A claw jaw on a drone turns on a fixed stainless pin, 7.94 mm in diameter. The jaw's side plate is only 2 mm thick and has an 11 mm hole there, so it needs a bearing that stays in the plate and turns with it. Along the pin, from a fixed cheek's face at 0, the plate lies from 6 to 8 mm, and a retaining washer, 12 across, stands at 8.3 mm. The jaw must not rub on the cheek. It swings through 51 degrees at up to 60 degrees a second, outdoors, with no greasing. Take 400 N across the pin when the claw grips at stall. Quantity: 300 a year.

Two millimetres of plate is a short bearing: 400 N on 8 x 2 mm would be 25 MPa. The bush therefore fills the space beside the plate as well. It is 7.7 mm long with about 7.4 mm of straight bore, which would bring the pressure to 400 / (8 x 7.4) = 7 MPa if the load spread evenly. At stall it doesn't: the plate pulls 1 mm from the bush's end and bends too easily to keep the bush in line with the pin. Only about 3 mm of the bore then bears, with a peak of 2 x 400 / (8 x 3) = 33 MPa. Acetal yields at about 65 MPa at room temperature, so it holds the grip, but the bore will wear first at that end. The rest of the length guides the jaw and keeps it off the cheek.

Acetal runs dry on stainless steel and doesn't rust. For 300 a year it is turned from rod, as every surface is round.

A spigot of 11.06 mm is pressed into the plate's 11 mm hole and ends flush with it. A shoulder 16 mm across lies against the plate and keeps it square. The bush leaves 0.3 mm to the cheek and 0.3 mm to the washer, so the jaw turns freely, and if it drifts sideways plastic meets the cheek first. The bore is 8.04 mm, 0.1 over the pin.

The part in CadQuery (millimetres):

```python
"""Pivot bush. Along z, the cheek's face lies at 27 and the jaw's plate from 33 to 35."""

import cadquery as cq

UPPER_IN, UPPER_T, FORE_IN, FORE_T = 24, 3, 33, 2  # where the cheek and the jaw's plate begin along z, each with its thickness
PIVOT_D = 8
PIVOT_FLOAT = 0.3
BUSH_D = 16
PILOT_D = 11


def turned(profile):
    """A solid of revolution about z from its (radius, z) corners."""
    return cq.Workplane("XZ").polyline(profile).close().revolve(360, (0, 0), (0, 1))


face = FORE_IN

r, spigot, low = PIVOT_D / 2 + 0.02, PILOT_D / 2 + 0.03, UPPER_IN + UPPER_T + PIVOT_FLOAT

result = turned([
    (r + 0.3, low),
    (BUSH_D / 2 - 0.3, low),
    (BUSH_D / 2, low + 0.3),
    (BUSH_D / 2, face),
    (spigot, face),
    (spigot, face + FORE_T - 0.3),
    (spigot - 0.3, face + FORE_T),
    (r, face + FORE_T),
    (r, low + 0.3),
])
```
